The centre block of a hand-operated air valve holds a stack of seals round a sliding spool and carries all the pipe ports. Positions count from mid-length on the spool axis.
- Stack: 63.8 mm long, needs 0.2 mm end play; O-rings of 13.5 mm free diameter seal in a 13 mm bore and are pushed in from the end.
- Chambers at 0, ±11.25 and ±22.5 mm.
- Five G1/4 ports (ISO 228-1), 9 mm studs, 18 mm flat seats: supply (0) and exhausts (±22.5) on one side, outlets (±11.25) opposite.
- End blocks, 40 x 25 mm, held by two M3 screws each, 16.5 mm sideways and 9 mm up or down, on one diagonal; they enter 7 mm at one end and 5 mm at the other.
- Mounting: M4 screws downwards or M3 screws sideways.
- 10 bar; 3,000 a year.

The stack and its play give a length of 64 mm; the end blocks give the 40 x 25 section. Aluminium 6061-T6 bar is light and needs no casting die: it is sawn, bored and undercut on a lathe, then milled, tapped and painted.

Half the width less the bore leaves little depth, so the ports are flat-bottomed at 12.7 mm, 0.8 mm short of the bore, with 10.7 mm of thread. An upright window, 7 x 11 mm, opens each port into its chamber.

O-rings must pass these windows unhurt. An undercut 0.8 mm deep with 20° ramps puts the window edges at 6.83 mm radius, outside the O-ring's free 6.75 mm. A 30° lead-in starts the O-rings.

Three M3 holes cross the body 10 mm above or below the axis. The exhausts sit 1.7 mm low and the supply 2.3 mm high, so the 18 mm seats miss them. The M3 heads sink into notches on the outlet side.

CAD program (CadQuery, mm):

```python
"""Body."""

import math

import cadquery as cq

WIDTH, HEIGHT, BAR_R, EDGE = 40, 25, 0.5, 0.3
BODY_L = 64
BORE, BORE_LEAD = 13, 0.5  # reamed, with a 30 degree lead-in for the O-rings
RAMP = 20  # degrees of each slope that an O-ring climbs
UNDERCUT_W, UNDERCUT = 8.8, 0.8  # round the bore at each port, so that the O-rings pass clear of its edges
PORT_D = 13.16
PORT_CORE = 11.8
PORT_MOUTH = 13.6
PORT_THREAD, PORT_DEPTH = 10.7, 12.7  # all that a width of 40 leaves over the seals; bottom-tapped for studs that enter 9
ORIFICE, ORIFICE_H, ORIFICE_DEPTH = 7, 11, 17  # an upright slot opens each port between two seals
PORT_STEP = 22.5
CHAMBER = PORT_STEP / 2
NEAR_PORTS = [(-PORT_STEP, -1.7), (0, 2.3), (PORT_STEP, -1.7)]  # x, z of exhaust 5, supply 1, exhaust 3
FAR_PORTS = [(-CHAMBER, 0), (CHAMBER, 0)]  # outlets 4 and 2
MANIFOLD_D, MANIFOLD_X, MANIFOLD_Z = 3.2, 21.5, 10  # for M3 screws
MANIFOLD_HOLES = [(-MANIFOLD_X, MANIFOLD_Z), (0, -MANIFOLD_Z), (MANIFOLD_X, MANIFOLD_Z)]
NOTCH_W, NOTCH_DEPTH = 6.4, 3.7  # room for their heads
MOUNT_D, MOUNT_NEAR, MOUNT_FAR = 4.2, -14.5, 13  # for M4 screws
MOUNT_HOLES = [(-CHAMBER, MOUNT_NEAR), (CHAMBER, MOUNT_NEAR), (MANIFOLD_X, MOUNT_FAR), (-MANIFOLD_X, MOUNT_FAR)]
SCREW_D = 3
SCREW_PITCH = 0.5
SCREW_Y = 16.5
SCREW_Z = 9
SCREWS = [(-SCREW_Y, SCREW_Z), (SCREW_Y, -SCREW_Z)]
END_TAPS = {-1: (8.8, 9.6), 1: (6.8, 7.6)}  # thread and hole at each end of the body: the tap goes 1.8 past the screw
NEAR = cq.Plane.named("XZ", origin=(0, -WIDTH / 2, 0))
FAR = cq.Plane.named("XZ", origin=(0, WIDTH / 2, 0))


def bores(part, plane, places, *steps):
    """Stepped holes as (diameter, depth); a positive depth runs against the plane's normal."""
    for d, depth in steps:
        part = part.copyWorkplane(cq.Workplane(plane)).pushPoints(places).circle(d / 2).cutBlind(-depth)
    return part


body = (
    cq.Workplane("XY")
    .box(BODY_L, WIDTH, HEIGHT)
    .edges("|X")
    .fillet(BAR_R)
    .faces("|X")
    .edges()
    .chamfer(EDGE)
)

for side, places, way in ((NEAR, NEAR_PORTS, 1), (FAR, FAR_PORTS, -1)):
    body = bores(body, side, places, (PORT_D, way * PORT_THREAD), (PORT_CORE, way * PORT_DEPTH))
    body = (
        body.copyWorkplane(cq.Workplane(side))
        .pushPoints(places)
        .slot2D(ORIFICE_H, ORIFICE, 90)
        .cutBlind(-way * ORIFICE_DEPTH)
    )
body = body.faces("<Y or >Y").edges("%CIRCLE").chamfer((PORT_MOUTH - PORT_D) / 2)

for way, (thread, hole) in END_TAPS.items():
    end = cq.Plane.named("YZ", origin=(way * BODY_L / 2, 0, 0))
    body = bores(body, end, SCREWS, (SCREW_D, way * thread), (SCREW_D - SCREW_PITCH, way * hole))

# the bore, with its lead-ins and undercuts
lead_l = BORE_LEAD / math.tan(math.radians(30))
ramp_l = UNDERCUT / math.tan(math.radians(RAMP))
profile = [(-BODY_L / 2, 0), (-BODY_L / 2, BORE / 2 + BORE_LEAD), (-BODY_L / 2 + lead_l, BORE / 2)]
for x in sorted(x for x, z in NEAR_PORTS + FAR_PORTS):
    profile += [
        (x - UNDERCUT_W / 2, BORE / 2),
        (x - UNDERCUT_W / 2 + ramp_l, BORE / 2 + UNDERCUT),
        (x + UNDERCUT_W / 2 - ramp_l, BORE / 2 + UNDERCUT),
        (x + UNDERCUT_W / 2, BORE / 2),
    ]
profile += [(BODY_L / 2 - lead_l, BORE / 2), (BODY_L / 2, BORE / 2 + BORE_LEAD), (BODY_L / 2, 0)]
body = body.cut(cq.Workplane("XY").polyline(profile).close().revolve(360, (0, 0, 0), (1, 0, 0)))

body = (
    body.copyWorkplane(cq.Workplane(NEAR))
    .pushPoints(MANIFOLD_HOLES)
    .cskHole(MANIFOLD_D, MANIFOLD_D + 2 * EDGE, 90)
)
body = (
    body.copyWorkplane(cq.Workplane(FAR))
    .pushPoints([(x, 2 * z) for x, z in MANIFOLD_HOLES])
    .slot2D(2 * MANIFOLD_Z + NOTCH_W, NOTCH_W, 90)
    .cutBlind(NOTCH_DEPTH)
)
body = (
    body.copyWorkplane(cq.Workplane("XY", origin=(0, 0, HEIGHT / 2)))
    .pushPoints(MOUNT_HOLES)
    .hole(MOUNT_D)
)
body = body.faces(">Z").edges("%CIRCLE").chamfer(EDGE)

result = body
```
